- End washer that clamps a lift's fixed pivot shaft to its side plate.
- Datum: the plate's outer face, on the shaft's axis.
- Plate opening: 10 mm between flats, with corner reliefs that reach 8.2 mm from the axis.
- Shaft end: 0.54 mm below the datum, with an M5 thread 8 mm deep.
- Screw: M5 x 12, countersunk, head flush. Its pull is about 3 kN.
- Outdoors, in sewage and grit.
- Quantity: 300 a year.

The washer must bear on the plate all round the opening and never on the shaft, or the plate would stay loose. The shaft's end is already 0.54 mm low, so a flat underside is enough.

A diameter of 18 mm covers the reliefs by 0.8 mm at their farthest point. Beside the flats there is far more contact. About 110 mm² in all carries 3 kN at 27 MPa.

The thickness is 4 mm. The screw's countersink takes 2.85 mm and leaves 1.15 mm of straight hole under it. The screw then still has about 7.5 mm of thread in the shaft. A 1 mm chamfer takes off the outer edge. Stainless 303 turns freely, and the part comes off the bar complete.

The model, in CadQuery:

```python
"""Pivot washer."""

import cadquery as cq

# Clearance hole for an ISO 10642 head
d = 5
clear = 5.5

result = (
    cq.Workplane("XY")
    .circle(9)
    .extrude(4)
    .edges(">Z")
    .chamfer(1)
    .faces(">Z")
    .workplane(origin=(0, 0, 4))
    .cskHole(clear, 2.24 * d, 90)
)
```
